- One sheet of a 17 mm stator stack for a two-phase stepper, 1.8° a step. 34 sheets a motor, 170,000 a year.
- Rotor inside: 16 mm diameter, 50 teeth, tooth gaps 0.6 mm wide. Air gap 0.06 mm.
- Caps at both ends: 28 mm square, centred in the stack's bore. They seat on the rim outside an octagon 25.4 mm across flats. The front cap's seat has four recesses, 1.5 mm wide and 0.5 mm deep, in line with the sheets' pegs.
- Four M2.5 tie screws on a 23 mm square pass through.
- Each pole carries 46 turns of 0.2 mm wire on an insulating liner 0.7 mm thick, laid by a needle from the bore. Four poles make a phase.
- The sheets must hold together as a stack before winding.

At 170,000 sheets a year a progressive die is the clear choice. The sheet is 0.5 mm M400-50A, 28 mm square.

Eight poles stand 45° apart, which is 6.25 pitches of the rotor's 7.2° teeth. Each pole is therefore a quarter tooth off the last, and that gives the 1.8° step. Each has five teeth with gaps of 0.6 mm, the same as the rotor's, leaving teeth about 0.4 of their pitch wide.

The poles are 2.4 mm wide. The slots run out to 12.2 mm from the axis, which leaves a 1.8 mm yoke at the flats. Their mouths are 1.8 mm wide for the winding needle. The tie holes are 2.8 mm.

Four half-sheared pegs, 0.25 mm high and 0.02 mm oversize, press into pits in the next sheet, so the die delivers a closed stack. They sit near the corners at 14.7 mm radius, clear of slots and tie holes. With pegs on every sheet, the die would lock each stack to the next. In one sheet of every 34, the end one at the front cap, it pierces the four places right through, 1 mm wide, instead. The model builds that one as `end_sheet` and the other 33 as `result`.

A stamped bore is too rough for a 0.06 mm gap, so the stack is honed to 16.12 mm in one pass. A bore punched at that finished size would leave the hone nothing to cut, and honing it would widen the gap. The die therefore punches it at 16.08 mm, for 0.02 mm of stock a side, and the model shows the sheet as punched.

The model, in FreeCAD:

```python
"""Stator lamination."""

import math
import FreeCAD as App
import Part
from FreeCAD import Vector

MOTOR_W = 28
MOTOR_R = 3
MOTOR_HOLE_SQUARE = 23
TIE_HOLE_D = 2.8
SHEET = 0.5
LOCK_D, LOCK_H, LOCK_GRIP, LOCKS = 1, 0.25, 0.02, 4  # interlocks: half-sheared pegs, tight in the pits of the next sheet
STATOR_LOCK = (14.7, 33)
ROTOR_D, AIR_GAP, ROTOR_TEETH = 16, 0.06, 50
TOOTH_GAP, TOOTH_DEPTH = 0.6, 0.45  # leaves teeth 0.4 of their pitch wide, on rotor and stator
POLES, POLE_TEETH, POLE_W, SHOE, YOKE, SLOT_MOUTH = 8, 5, 2.4, 9, 12.2, 1.8  # shoe, yoke: from the axis
STATOR_BORE = ROTOR_D + 2 * AIR_GAP  # once the stack is honed
HONE_STOCK = 0.02  # a side
PUNCHED_BORE = STATOR_BORE - 2 * HONE_STOCK
TOOTH_ANGLE, POLE_ANGLE = 360 / ROTOR_TEETH, 360 / POLES
MOTOR_HOLES = [(x * MOTOR_HOLE_SQUARE / 2, y * MOTOR_HOLE_SQUARE / 2) for x, y in ((1, 1), (-1, 1), (-1, -1), (1, -1))]


def polar(radius, angle, z=0):
    return Vector(radius * math.cos(math.radians(angle)), radius * math.sin(math.radians(angle)), z)


def octagon(apothem):
    """An octagon with a flat across each pole."""
    radius = apothem / math.cos(math.radians(POLE_ANGLE / 2))
    points = [polar(radius, (k + 0.5) * POLE_ANGLE) for k in range(POLES)]
    return Part.Face(Part.makePolygon(points + points[:1])).extrude(Vector(0, 0, SHEET))


def block(length, width, radius, angle):
    """A block through the sheet, centred at the radius and turned to the angle."""
    box = Part.makeBox(length, width, SHEET, Vector(radius - length / 2, -width / 2, 0))
    return box.rotated(Vector(0, 0, 0), Vector(0, 0, 1), angle)


def lock_places(radius, angle, z=0):
    return [polar(radius, angle + k * 360 / LOCKS, z) for k in range(LOCKS)]


def interlocked_sheet(outline, locks):
    """One sheet of a stack: a peg above and a pit below at each lock. The die presses each sheet onto the one before."""
    pits = [Part.makeCylinder(LOCK_D / 2, LOCK_H, place) for place in lock_places(*locks)]
    pegs = [Part.makeCylinder((LOCK_D + LOCK_GRIP) / 2, LOCK_H, place) for place in lock_places(*locks, SHEET)]
    return outline.cut(pits).fuse(pegs).removeSplitter()


def slots():
    """The eight winding slots, each with its mouth toward the bore."""
    poles = [block(MOTOR_W / 2, POLE_W, YOKE, k * POLE_ANGLE) for k in range(POLES)]
    mouths = [block(3, SLOT_MOUTH, SHOE + 0.3, (k + 0.5) * POLE_ANGLE) for k in range(POLES)]
    return octagon(YOKE).cut(octagon(SHOE)).cut(poles).fuse(mouths).removeSplitter()


STATOR_GAP_ANGLES = [pole * POLE_ANGLE + (gap - (POLE_TEETH - 2) / 2) * TOOTH_ANGLE for pole in range(POLES) for gap in range(POLE_TEETH - 1)]

outline = Part.makeBox(MOTOR_W, MOTOR_W, SHEET, Vector(-MOTOR_W / 2, -MOTOR_W / 2, 0))
outline = outline.makeFillet(MOTOR_R, [e for e in outline.Edges if e.BoundBox.ZLength > SHEET / 2])
outline = outline.cut(Part.makeCylinder(PUNCHED_BORE / 2, SHEET))
outline = outline.cut(slots())
outline = outline.cut([block(2 * TOOTH_DEPTH, TOOTH_GAP, STATOR_BORE / 2, angle) for angle in STATOR_GAP_ANGLES])
outline = outline.cut([Part.makeCylinder(TIE_HOLE_D / 2, SHEET, Vector(x, y, 0)) for x, y in MOTOR_HOLES])

result = interlocked_sheet(outline, STATOR_LOCK)
Part.show(result)
```
